This body joins a welding robot's forearm to its tilting hand, with drive shafts running through it. Datum: the crossing of the roll axis (x, forward) and tilt axis (y). Angles about the tilt axis count from forward, positive upward.

- Roll reducer at x = -189: twelve M8 on a 128 circle, at 0° and ±24° in each quarter.
- Shaft cartridge from that face: collar 72 x 4, then a 62 seat 46 long; its 58 barrel runs on to x = -50.
- Tilt reducer at y = -44: pilot 62; on an 80 circle, seven M10 from -135° to 135° and an 8 mm dowel at 22.5°.
- Gear cartridge seated at y = 37: barrel 42, flange 59.5, six M4 on a 51 circle at ±22.5°, ±67.5° and ±112.5°.
- Room: between the fork's cheeks, at y = ±46; 52 mm radius about the tilt axis in front; 42 mm above and below the roll axis from x = -130 to -44, where the hand swings past.
- Peak torque: 1,500 N m roll, 1,050 N m tilt.
- Holds grease, with an outlet. 400 a year.

Two crossing bores, three machined faces and a narrow waist call for a hollow casting. At 400 a year I sand cast it in ductile iron round a tee-shaped core, then mill from four sides.

The hand's swing decides the neck. I waist it to about 78 mm outside, with a cored 64 mm bore that clears the 58 mm cartridge barrel. The wall is then about 7 mm. Peak roll torque gives 1,500 N m x 39.2 mm / 2.06 million mm⁴ = 29 MPa in shear, and peak tilt torque gives 40 MPa in bending. Ductile iron carries both.

Behind the neck the body opens to a 160 mm flange for the twelve screws, whose heads sit in 14 mm counterbores. In front, a 100 mm hub, 88 mm wide, gives the tilt reducer's M10 threads 17 mm of depth and stays inside the fork. An M8 plug hole in the hub's nose drains the grease. The gear cartridge's two M4 holes at ±22.5° break into the grease room about 8.5 mm down, and grease would creep out along dry threads. I fit all six screws with thread locker, on clean threads and before the grease goes in: it holds the six and seals these two. An M4 x 12 passes 4 mm of flange and 0.5 mm of shim and grips 7.5 mm of iron, so it bears on whole threads short of the break.

The model, in FreeCAD:

```python
"""Wrist body."""

import FreeCAD as App
import Part
from FreeCAD import Vector
from math import cos, radians, sin, tan

FOREARM_LENGTH = 1015
LEAD_IN = 0.6
DRILL_POINT = 140
OVERRUN = 1  # of the cutting tools, outside the face they start from
PITCH = {3: 0.5, 4: 0.7, 5: 0.8, 6: 1, 8: 1.25, 10: 1.5, 12: 1.75, 16: 2, 20: 2.5}
WAYS = {"+X": Vector(1, 0, 0), "-X": Vector(-1, 0, 0), "+Y": Vector(0, 1, 0), "-Y": Vector(0, -1, 0)}
MIDDLE = (0, 0)


def spot(side, level, at=MIDDLE):
    u, v = at
    return Vector(level, u, v) if side[-1] == "X" else Vector(u, level, v)


def polar(radius, angle):
    return radius * cos(radians(angle)), radius * sin(radians(angle))


def bolt_circle(d, count, start=0, group=(0,)):
    return [polar(d / 2, start + 360 * k / count + step) for k in range(count) for step in group]


def corners(*points):
    """A face in the XY plane from a polygon (x, y, radius)."""
    points = list(points)
    path = []
    for before, here, after in zip(points[-1:] + points[:-1], points, points[1:] + points[:1]):
        corner = Vector(here[0], here[1], 0)
        if len(here) == 2:
            path.append([corner])
            continue
        radius = here[2]
        a, b = ((Vector(p[0], p[1], 0) - corner).normalize() for p in (before, after))
        half = a.getAngle(b) / 2
        reach = radius / tan(half)
        inward = (a + b).normalize()
        path.append([corner + a * reach, corner + inward * (radius / sin(half) - radius), corner + b * reach])
    edges = []
    for before, here in zip(path[-1:] + path[:-1], path):
        edges.append(Part.LineSegment(before[-1], here[0]).toShape())
        if len(here) == 3:
            edges.append(Part.Arc(*here).toShape())
    return Part.Face(Part.Wire(edges))


def turned(profile):
    """A solid turned about Z from a profile (r, z)."""
    points = [Vector(r, 0, z) for r, z in profile]
    return Part.Face(Part.makePolygon(points + points[:1])).revolve(Vector(0, 0, 0), Vector(0, 0, 1), 360)


def place(tool, side, level, at=MIDDLE):
    """A copy of a tool on a face, with z out of it."""
    turn = App.Rotation(Vector(0, 0, 1), WAYS[side])
    return tool.transformed(App.Placement(spot(side, level, at), turn).toMatrix())


def tap_drill(d):
    return round(d - PITCH[d] + 0.01, 1)


def seat(side, level, d, depth, fit=True):
    mouth = [(d / 2 + LEAD_IN, OVERRUN), (d / 2 + LEAD_IN, 0), (d / 2, -LEAD_IN)] if fit else [(d / 2, OVERRUN)]
    return [place(turned([(0, OVERRUN)] + mouth + [(d / 2, -depth), (0, -depth)]), side, level)]


def holes(side, level, points, d, depth, thread=0, sink=None):
    """Holes from their mouth down: counterbore, thread, drilled length and point."""
    r = (tap_drill(d) if thread else d) / 2
    mouth = sink[0] / 2 if sink else d / 2
    profile = [(0, OVERRUN), (mouth, OVERRUN)]
    if sink:
        profile += [(mouth, -sink[1]), (d / 2, -sink[1])]
    if thread:
        profile += [(d / 2, -thread), (r, -thread)]
    profile += [(r, -depth), (0, -depth - r / tan(radians(DRILL_POINT / 2)))]
    tool = turned(profile)
    return [place(tool, side, level, at) for at in points]


J4_OUTPUT = 43
J4_OUTPUT_SCREWS = bolt_circle(128, 4, 0, group=(-24, 0, 24))
J5_OUTPUT_SCREWS = [polar(40, a) for a in range(-135, 136, 45)]
J5_OUTPUT_SCREW = 10
J4_X = 783
WRIST_X = J4_X + J4_OUTPUT - FOREARM_LENGTH
HUB_D = 100
HUB_HALF = 44
J5_PILOT = 62
J5_DOWEL = [polar(40, 22.5)]
SLEEVE_D = 42
SLEEVE_FLANGE_D = 59.5
SLEEVE_CIRCLE = 51
CROSS_SEAT = 37
CROSS_SCREWS = [polar(SLEEVE_CIRCLE / 2, 45 * k + 22.5) for k in range(-3, 3)]
WRIST_SKIN = [(WRIST_X, 0), (WRIST_X, 80), (-163, 80, 5), (-159, 50, 4), (-135, 41, 40), (-95, 39, 200), (-20, 41.5), (-20, 0)]


def wrist_skin():
    hub = Part.makeCylinder(HUB_D / 2, 2 * HUB_HALF, Vector(0, -HUB_HALF, 0), Vector(0, 1, 0))
    arm = corners(*WRIST_SKIN).revolve(Vector(0, 0, 0), Vector(1, 0, 0), 360)
    return hub.fuse(arm).removeSplitter()


def wrist_room():
    along = corners((WRIST_X - 41, 0), (WRIST_X - 40, 28), (-146, 28, 4), (-141, 32, 4), (32, 32, 20), (33, 0))
    across = corners((0, -81), (27, -80), (27, -10), (17, 10), (17, 80), (0, 81))
    along = along.revolve(Vector(0, 0, 0), Vector(1, 0, 0), 360)
    across = across.revolve(Vector(0, 0, 0), Vector(0, 1, 0), 360)
    return along.fuse(across).removeSplitter()


blank = wrist_skin().cut(wrist_room())

bores = []
# cartridge collar seat
bores += seat("-X", WRIST_X, 72, 4)
# cartridge seat
bores += seat("-X", WRIST_X + 4, 62, 46)
# mitre way
bores += seat("-Y", -HUB_HALF, J5_PILOT, 30)
# J5 reducer threads
bores += holes("-Y", -HUB_HALF, J5_OUTPUT_SCREWS, J5_OUTPUT_SCREW, 20, 17)
# J5 reducer dowel hole
bores += holes("-Y", -HUB_HALF, J5_DOWEL, 8, 12)
# cross flange seat
bores += seat("+Y", HUB_HALF, SLEEVE_FLANGE_D + 1.5, HUB_HALF - CROSS_SEAT, False)
# cross cartridge seat
bores += seat("+Y", CROSS_SEAT, SLEEVE_D, 19)
# cross cartridge threads
bores += holes("+Y", CROSS_SEAT, CROSS_SCREWS, 4, 11.5, 9.5)  # two meet the grease room: thread locker seals their screws
# bolt holes
bores += holes("+X", -158, J4_OUTPUT_SCREWS, 9, 33, sink=(14, 6))
# grease outlet
bores += holes("+X", HUB_D / 2, [MIDDLE], 8, 22, 12, (14, 1.5))  # grease comes in through the tilt reducer, passes the gears and leaves here

part = blank
for bore in bores:
    part = part.cut(bore)

result = part.removeSplitter()
Part.show(result)
```
